Each of a robot's two front lamps has a dark window through which six blue LEDs, 8 mm across, stand out. The window lies in a five-sided recess, 1.3 mm inside the lines through (-56, -17), (-21, -41), (54, -29), (55, 42) and (-30, 27) mm, with its corners rounded to 5.7 mm, and is held round its rim between a ledge and a bezel that leave 2 mm for it. The LEDs are at x 5, 21 and 37 and y -5 and 9. Three 2.2 mm screws pass at (-48.5, -16.5), (49, -25) and (49, 36). The other lamp is the mirror image. 400 windows a year, for indoor use with knocks and wiping.

The window is flat, so it is laser-cut from 2 mm smoked acrylic, which hides the board behind it and comes off the laser with a clean edge. With no moulded face or countersink it has no front or back, and turned over it fits the mirrored lamp.

Its outline runs 1.6 mm inside the given lines, 0.3 mm smaller than the recess all round, with corners rounded to 5.4 mm. The LEDs pass through 8.4 mm holes.

Acrylic cracks when a screw bears on it. The cuts round the three screws are therefore 6 mm wide and run straight out through the rounded corners, so the 2.2 mm screws stay almost 2 mm away. Only ledge and bezel hold the window, by its rim. Plain 6 mm holes would break through the edge by only 0.03 to 0.36 mm, and leave slivers beside each opening that taper to nothing and melt under the laser or snap off. Each cut therefore takes the shortest way out at its full width of 6 mm, and the corners left beside it measure 56 degrees or more.

The model, in CadQuery:

```python
"""Lens."""

import cadquery as cq

LAMP_OUTLINE = [(-56, -17), (-21, -41), (54, -29), (55, 42), (-30, 27)]
LAMP_SCREWS = [(-48.5, -16.5), (49, -25), (49, 36)]
SCREW_WAYS = [220, -46, 65]  # degrees: the shortest way from each screw out through its corner
LENS_T = 2
LED_D, LED_CENTRE, LEDS = 8, (21, 2), [(x, y) for y in (-7, 7) for x in (-16, 0, 16)]


def lamp_outline(inset, height):
    return (
        cq.Workplane("XY")
        .polyline(LAMP_OUTLINE)
        .close()
        .offset2D(-inset, "intersection")
        .extrude(height)
        .edges("|Z")
        .fillet(max(7 - inset, 1.5))
    )


lens = lamp_outline(1.6, LENS_T)

for (x, y), way in zip(LAMP_SCREWS, SCREW_WAYS):
    slot = (
        cq.Workplane("XY", origin=(x, y, 0))
        .transformed(rotate=(0, 0, way))
        .center(3, 0)
        .slot2D(6 + 6, 6)  # from the screw to beyond the edge
        .extrude(LENS_T)
    )
    lens = lens.cut(slot)

leds = (
    cq.Workplane("XY")
    .center(*LED_CENTRE)
    .pushPoints(LEDS)
    .circle((LED_D + 0.4) / 2)
    .extrude(LENS_T)
)

result = lens.cut(leds)
```
